The small gear on each motor of a toy quadcopter, four per craft, so 800,000 a year.

It goes on a smooth round motor shaft, 1 mm across, that stands 4.5 mm out of the motor's face; a collar takes up the first 0.5 mm. It drives an acetal gear of 46 teeth, module 0.4, 20° pressure angle, profile shift -0.3, at 11.05 mm centres. That gear is 2 mm wide and lies between 1.6 and 3.6 mm from the motor's face.

Torque is 1.1 mN·m flat out, at 35,000 rpm, and 3.3 mN·m if the propeller is blocked; the electronics then cut the power. The motor free-runs at 50,000 rpm.

Our moulded bores vary by ±0.035 mm. There is no lubrication after assembly, and the air is dry but dusty. Price matters more here than long life.

Nine teeth follow from the centres: 0.4 x (9 + 46) / 2 = 11.0 mm, and the other 0.05 is backlash. So few teeth would be thin at the root, so the profile is shifted out by 0.3, matching the gear's -0.3. 

It is moulded in PA6, which runs well on acetal and costs far less than cut brass. At stall a tooth carries 3.3 / 1.8 = 1.8 N, or roughly 9 MPa over the gear's 2 mm. The pinion itself is 3 mm wide and overlaps the gear by 0.5 mm at each side.

A smooth shaft offers nothing to key on. Three flats in the bore are 0.09 mm tight, and between them it is still 0.02 mm tight. The 0.09 mm is well above the bore's scatter of 0.035 mm, so even the loosest flats grip. I estimate 3 mN·m for that one: ample flat out, but it may slip at stall.

The model, in CadQuery:

```python
"""Pinion. z = 0 is its end away from the motor, 4.1 mm from the motor's face; the bore's lead-in, at z = 3, faces the motor."""

import math
import cadquery as cq

CRUSH = 0.09
MODULE = 0.4
PINION_TEETH = 9
SHIFT = 0.3
MOTOR_SHAFT_D = 1
PINION_W = 3


def polar(r, angle):
    return (r * math.cos(math.radians(angle)), r * math.sin(math.radians(angle)))


def crush_seat(height, d, lead, room, nip):
    """A seat for a smooth part d across: three flats grip it by nip; between them the bore is d + room."""
    flats = cq.Workplane("XY").polyline([polar(d - nip, angle) for angle in (60, 180, 300)]).close().extrude(height)
    bore = cq.Workplane("XY").circle((d + room) / 2).extrude(height).intersect(flats)
    mouth = (d - nip) / 2 + lead
    cone = cq.Solid.makeCone(0, mouth, mouth, pnt=cq.Vector(0, 0, height - mouth))
    return bore.union(cq.Workplane(obj=cone))


def gear_outline(teeth, shift, addendum):
    """Involute teeth of 20 degrees; the first points along x."""
    pitch, angle = MODULE * teeth / 2, math.radians(20)
    base, tip, root = pitch * math.cos(angle), pitch + MODULE * (addendum + shift), pitch - MODULE * (1.25 - shift)
    involute = lambda a: math.tan(a) - a
    half = lambda r: math.degrees((math.pi / 2 + 2 * shift * math.tan(angle) - 0.05) / teeth + involute(angle) - involute(math.acos(min(base / r, 1))))
    at = lambda r, side, k: polar(r, 360 * k / teeth + side * half(r))
    start = max(base, root + 0.1)
    middle = (start + tip) / 2
    outline = cq.Workplane("XY").moveTo(*at(root, -1, 0))
    for k in range(teeth):
        if k > 0:
            outline = outline.lineTo(*at(root, -1, k))
        outline = (
            outline.lineTo(*at(start, -1, k))
            .threePointArc(at(middle, -1, k), at(tip, -1, k))
            .lineTo(*at(tip, 1, k))
            .threePointArc(at(middle, 1, k), at(start, 1, k))
            .lineTo(*at(root, 1, k))
        )
    return outline.close()


pinion = (
    gear_outline(PINION_TEETH, SHIFT, 0.85)
    .extrude(PINION_W)
    .cut(crush_seat(PINION_W, MOTOR_SHAFT_D, 0.15, -0.02, CRUSH))  # the motor's shaft is smooth, so the bore is tight between its flats too
)

result = pinion
```
